An electric finger is pulled shut by a nut on a lead screw, through a pair of links. This is the one on the spring's side. Datum: the nut's trunnion with the finger straight; the line runs to the crank pin.
- Trunnion: 2.47 mm, on the screw's axis. Crank pin: 2.5 mm, hardened, 19.3 mm away.
- Pull: up to 165 N, half of what the finger's screw carries.
- The nut may only pull. If a knock shuts the finger, the crank comes 9.2 mm toward the resting nut, which must not be pushed.
- A coil spring, 3.4 mm outside, opens the finger by pushing this part toward the crank with 4 to 7.6 N. It meets it 9.5 mm along the line and 4.2 mm to its back side, leaning 9° toward the line.
- Room: a slot 1.5 mm wide, from 2.7 mm on the palm side of the screw's axis to 8.8 mm on the back. For the folded link it is deeper on the palm side: 3.3 mm from the trunnion's centre, square to the straight finger, as far as 12 mm past the trunnion toward the wrist.
- 400 a year.

The part is flat, thin and pulled hard, so it is cut from 1 mm hard phosphor bronze sheet, which also runs well on a hardened pin. The crank's eye is reamed to 2.53 mm.

- At the nut's end there is a slot, 2.7 mm wide with 9.7 mm of travel. The nut pulls on its end; in a knock the slot slides over the trunnion, with 0.5 mm to spare over the 9.2 mm needed.
- The link is 4.8 mm wide, which leaves 2.1 mm² beside the slot. 165 N / 2.1 mm² is 79 MPa, far below what hard bronze bears.
- A tab reaches 3.2 mm past the spring's axis, so it crosses the coil's full diameter even when a knock has folded the finger. The link then swings and the tab reaches only 1.75 mm, 0.05 mm past the coil's edge. A reach of 2.9 mm does while the finger is straight or driven, but folded it leaves 1.45 mm, 0.25 mm short of the coil's edge, which may slip past it. The slot's 8.8 mm is enough: the tip stands that far back only with the finger straight, when it is out of the slot, in the wider room of the finger's tongue. Inside the slot it comes to 8.3 mm at most, and the link goes in turned along the screw, at 7.3 mm. The tab's edge is square to the leaning spring. It grows from 1 mm at the tip to 2.6 mm at the root, where the bending is largest.

The model, in CadQuery:

```python
"""Inner drive link."""

import math
import cadquery as cq

CRANK_PIN_D = 2.5
REAM = 0.03
SCREW_AT, SCREW_TILT = (-3.7, 5.9, -9.5), 7  # a point on the screw's axis, counted from the finger's hinge; degrees
NUT_Z = -5.2
CRANK = (6.5, 45)
DRIVE_LINK_T = 1
DRIVE_LINK_W = 4.8
FOLD_SLOT = (2.7, 9.7)
SPRING_AT = (3.5, -5.6, -19)
SPRING_D = 3.4
SPRING_L = 22.5
TAB_REACH, TAB_H = 3.2, (1, 3.3)  # past the spring's axis; at its tip and where its outline ends, inside the link


def sin(degrees):
    return math.sin(math.radians(degrees))


def cos(degrees):
    return math.cos(math.radians(degrees))


def polar(r, angle):
    """The y and z of a point near a hinge."""
    return r * sin(angle), r * cos(angle)


def spot(place, x=0, y=0, z=0):
    return (place * cq.Location((x, y, z))).toTuple()[0]


SCREW = cq.Location(SCREW_AT, (1, 0, 0), -SCREW_TILT)
NUT_PIN = spot(SCREW, z=NUT_Z)[1:]
SPRING = SCREW * cq.Location(SPRING_AT)


def laid(x, start, end):
    """The place of a flat bar that runs between two pins, in the plane at x."""
    return cq.Location(cq.Plane((x, *start), xDir=(0, end[0] - start[0], end[1] - start[1]), normal=(1, 0, 0)))


DRIVE_LINK_PINS = NUT_PIN, polar(*CRANK)
tab = True

length, (slot_w, travel), (tip, root) = math.dist(*DRIVE_LINK_PINS), FOLD_SLOT, TAB_H
spring_top = laid(0, *DRIVE_LINK_PINS).inverse * SPRING * cq.Location((0, 0, SPRING_L))

link = (
    cq.Workplane("XY")
    .moveTo(length / 2, 0)
    .slot2D(length + DRIVE_LINK_W, DRIVE_LINK_W)
    .extrude(DRIVE_LINK_T / 2, both=True)
)
if tab:
    outline = [
        spot(spring_top, 0, y, z)[:2]
        for y, z in ((-TAB_REACH, 0), (SPRING_D, 0), (SPRING_D, root), (-TAB_REACH, tip))
    ]
    link = link.union(cq.Workplane("XY").polyline(outline).close().extrude(DRIVE_LINK_T / 2, both=True))

link = (
    link.faces(">Z").workplane(origin=(0, 0, 0))
    .moveTo(travel / 2, 0)
    .slot2D(travel + slot_w, slot_w)
    .cutThruAll()
    .faces(">Z").workplane(origin=(length, 0, 0))
    .hole(CRANK_PIN_D + REAM)
)

result = link
```
